This is the load-bearing top of a mobile lifting table that carries 600 kg pallets. It lies on a steel carrier, 260 x 566 mm, whose top centre is the datum (nose toward -y); M6 screws come at x ±82, y ±236 and ±264, M8 nuts for attachments at ±104, ±130, and two 14 mm screw heads stand 4.4 mm proud at 0, ±254. A rubber mat covers it. It should give the pallet at least 420 x 720 mm and hide the mechanism from the side. With the table down, a cover's roof lies 75 mm below the datum and must stay 25 mm clear, as must a mast, 150 mm wide, that rises ahead of y -380, and two 42 mm scanners standing below the deck at (-165, -345) and (165, 345). Make 800 a year, for indoor use.

The carrier is much narrower than the pallet's seat, so the plate overhangs the carrier's flat by 110 mm at the sides and 130 mm at the ends. Spread evenly, 5.9 kN over 464 x 810 mm is 0.016 MPa. At the carrier's ends this bends 4 mm sheet to 0.016 x 130² / 2 / 2.7 = 50 MPa, far below the yield of S355.

The edges are bent down as nine skirts, 47 mm deep overall. They stiffen the overhang and hide the mechanism, and with the table down they still end 32 mm above the cover's roof. All bends go one way, so the sheet is cut by laser and finished on the press brake without special tools.

Corners cut off by 64 x 45 mm still leave the skirt about 25 mm outside the scanners. A notch 200 mm wide gives the mast 25 mm on each side.

The two proud screw heads sit in 17 mm holes, so the plate lies flat on its carrier.

The part in build123d (millimetres):

```python
"""Deck pan. Its top lies at z = 0, which is 4 above the datum, the carrier's top."""

from build123d import *

ADD = Mode.ADD
CUT = Mode.SUBTRACT
TOP = Plane.XY
CLEAR = {3: 3.4, 4: 4.5, 5: 5.5, 6: 6.6, 8: 9}  # ISO 273 clearance holes


def four(x, y, about=(0, 0)):
    return [(about[0] + i * x, about[1] + j * y) for i in (1, -1) for j in (-1, 1)]


def both_sides(points):
    return [*points, *[(-x, y) for x, y in reversed(points)]]


SCREW_X = 82
SEAT_U = 250
TOP_SEAT_SCREW = 14
POST_Y = 254
PAN_T = 4
PAN_R = 4
PAN_DEEP = 47
DECK_X, DECK_FRONT, DECK_REAR, DECK_CORNER, NOTCH = 232, -405, 405, (64, 45), (100, -322)  # the skirt stays 25 from mast and lidars
DECK_SCREWS = [p for u in (-TOP_SEAT_SCREW, TOP_SEAT_SCREW) for p in four(SCREW_X, SEAT_U + u)]
DECK_THREADS = four(104, 130)  # M8 for top modules
MAT_HOLE = 17


def outline(points, plane=TOP, r=0):
    """A closed outline whose corners are rounded by r, or by a list of radii."""
    with BuildSketch(plane) as sketch:
        turn = sum(a[0] * b[1] - a[1] * b[0] for a, b in zip(points, [*points[1:], points[0]]))
        Polygon(*(points if turn > 0 else points[::-1]), align=None)
        for point, radius in zip(points, r if isinstance(r, list) else [r] * len(points)):
            if radius:
                fillet(sketch.vertices().sort_by_distance((*point, 0))[0], radius)
    return sketch.sketch


def slab(points, start, end, plane=TOP, r=0, mode=ADD, taper=0):
    extrude(outline(points, plane.offset(start), r), end - start, taper=taper, mode=mode)


def rod(d, start, end, spots=((0, 0),), plane=TOP, mode=ADD, taper=0):
    with BuildSketch(plane.offset(start)) as sketch:
        with Locations(*spots):
            Circle(d / 2)
    extrude(sketch.sketch, end - start, taper=taper, mode=mode)


def bore(d, start, end, spots=((0, 0),), plane=TOP, taper=0):
    rod(d, start, end, spots, plane, CUT, taper)


def beside(path, by):
    """The line that runs parallel to a path, on its left."""
    ways = [(Vector(b) - Vector(a)).normalized() for a, b in zip(path, path[1:])]
    normals = [Vector(-w.Y, w.X) for w in (ways[0], *ways, ways[-1])]
    return [tuple(Vector(p) + (m + n) * (by / (1 + m.dot(n))))[:2] for p, m, n in zip(path, normals, normals[1:])]


def folded(path, t, r, start, end, plane=TOP):
    """Sheet of thickness t on the left of a path, bent to the inside radius r, or to a list of radii."""
    lefts = [(Vector(b) - Vector(a)).cross(Vector(c) - Vector(b)).Z > 0 for a, b, c in zip(path, path[1:], path[2:])]
    bends = list(zip(lefts, r if isinstance(r, list) else [r] * len(lefts)))
    radii = [0, *[inside + t * left for left, inside in bends], 0, 0, *[inside + t * (not left) for left, inside in reversed(bends)], 0]
    slab([*path, *beside(path, t)[::-1]], start, end, plane, radii)


def skirt(a, b, deep, t, r):
    """A flange bent down from the edge a-b of a sheet whose top lies at z = 0, left of that edge."""
    way = Vector(b) - Vector(a)
    plane = Plane(b, x_dir=(way.Y, -way.X, 0), z_dir=-way)
    folded([(r + t, -deep), (r + t, 0), (-10, 0)], t, r, 0.3, way.length - 0.3, plane)


def deck_outline(inset):
    (cx, cy), x = DECK_CORNER, DECK_X
    side = beside([(NOTCH[0], DECK_FRONT), (x - cx, DECK_FRONT), (x, DECK_FRONT + cy), (x, DECK_REAR - cy), (x - cx, DECK_REAR), (0, DECK_REAR)], inset)[:-1]
    return both_sides([NOTCH, *side])


corners = deck_outline(PAN_T + PAN_R)
with BuildPart() as pan:
    slab(corners, -PAN_T, 0, r=[6, *[0] * (len(corners) - 2), 6])
    for a, b in zip(corners[1:-2], corners[2:-1]):
        skirt(a, b, PAN_DEEP, PAN_T, PAN_R)
    bore(CLEAR[6], -PAN_T, 0, DECK_SCREWS)
    bore(CLEAR[8], -PAN_T, 0, DECK_THREADS)
    bore(MAT_HOLE, -PAN_T, 0, [(0, -POST_Y), (0, POST_Y)])

result = pan.part
```
